- Holds the front lens of a 100x oil immersion microscope objective and takes the knock of a slide. Distances run back from the tip plane.
- Front lens: 2 mm glass ball cut to a flat, 0.83 mm thick. Flat at 0.05 mm; it must centre itself. No cutting after bonding.
- Light: 55.6 degrees each side of the axis, from a point 0.32 mm ahead of the tip.
- Barrel: 13 mm bore, loaded from the rear. Its lip has a 12 mm opening and a rear face at 5.0 mm.
- Nested from the rear: a shim, front face at 1.7 mm, and 9.99 mm lens cells. The last has a 12.8 mm flange starting at 7.7 mm.
- The second lens reaches forward to 0.68 mm, where it is 3.3 mm wide.
- Slides 2 mm back through a 12.8 mm cap mouth.
- 100 N on metal or glass; oil, alcohol wipes.
- 20,000 a year.

The cell takes the knocks, so it is turned from nickel silver, which is harder than brass, and chromed.

- **Lens seat:** a 40 degree cone centres the ball, touching it just ahead of the 1.85 mm throat. Light there is 2 × 0.58 × tan 55.6° = 1.7 mm wide, so it passes. With 100 N on the glass, contact pressure peaks at an estimated 900 MPa, and hard nickel silver starts to yield at about 700, so the seat may dent slightly; to be tested.
- **Tip:** a 0.15 mm wide rim stands 0.05 mm above the lens. The dish floor is flush with the glass, so it wipes clean.
- **Flare:** 140 degrees behind the throat clears the light and the second lens.
- **Fit:** the 12.99 mm flange centres in the bore; the 11.9 mm nose clears the lip by 0.05 mm a side.
- **Nest:** 10 mm bore, 5.8 mm deep. The rear face stops 0.2 mm short of the next flange, so clamping force reaches the nest floor.

CAD program (OpenSCAD, mm):

```openscad
// Front cell. Heights run forward from its rear face at z = 0; the tip plane is at z = 7.5.

$fn = 96;

EDGE = 0.2;  // broken edges
CELL_PLAY = 0.01;  // off the fine-turned rim of a cell, which is graded to its bore
CELL_BORE = 13;
NOSE_D = 11.9;
NOSE_CONE_H = 1.1;
TIP_D = 2.9;
DISH_D = 2.6;
DISH_FLOOR_D = 2.5;  // its floor is flush with the lens, so that it wipes clean
FRONT_L = 7.5;
FRONT_FLANGE = 2.5;
NEST_BORE = 10;
NEST_FLOOR = 1.7;
SEAT_ANGLE = 40;  // the front lens beds in a cone, which centres and carries it
THROAT_D = 1.85;
FLARE_D = 7;  // clears the light cone and the meniscus
FLARE_ANGLE = 140;
// [radius, depth] of each surface
FRONT_LENS = [[0, 0.05], [-1, 0.88]];  // just under the rim, which takes the slide's knock
CELL_D = CELL_BORE - CELL_PLAY;
NEST_DEPTH = FRONT_L - NEST_FLOOR;
BALL_R = -FRONT_LENS[1][0];
SEAT_APEX = FRONT_L - FRONT_LENS[1][1] + BALL_R - BALL_R / sin(SEAT_ANGLE / 2);
SEAT_AT = FRONT_L - FRONT_LENS[0][1];
SEAT_D = 2 * (SEAT_AT - SEAT_APEX) * tan(SEAT_ANGLE / 2);
eps = 0.01;

// Height of a cone of this diameter and included angle.
function point_length(d, angle) = d / 2 / tan(angle / 2);

THROAT_AT = SEAT_APEX + point_length(THROAT_D, SEAT_ANGLE);
FLARE_APEX = THROAT_AT + point_length(THROAT_D, FLARE_ANGLE);

// The profile of a turned shape, from the axis out through its [diameter, height] corners and back.
module half_section(corners) {
    polygon(concat(
        [[0, corners[0][1]]],
        [for (c = corners) [c[0] / 2, c[1]]],
        [[0, corners[len(corners) - 1][1]]]
    ));
}

rotate_extrude()
difference() {
    half_section([
        [CELL_D - 2 * EDGE, 0],
        [CELL_D, EDGE],
        [CELL_D, FRONT_FLANGE - EDGE / 2],
        [CELL_D - EDGE, FRONT_FLANGE],
        [NOSE_D, FRONT_FLANGE],
        [NOSE_D, FRONT_L - NOSE_CONE_H],
        [TIP_D, FRONT_L]
    ]);
    half_section([
        // nest, with its mouth chamfered
        [NEST_BORE + 2 * (EDGE + eps), -eps],
        [NEST_BORE, EDGE],
        [NEST_BORE, NEST_DEPTH],
        // flare, throat and lens seat
        [FLARE_D, NEST_DEPTH],
        [FLARE_D, FLARE_APEX - point_length(FLARE_D, FLARE_ANGLE)],
        [THROAT_D, THROAT_AT],
        [SEAT_D, SEAT_AT],
        // dish
        [DISH_FLOOR_D, SEAT_AT],
        [DISH_D, FRONT_L],
        [DISH_D, FRONT_L + eps]
    ]);
}
```
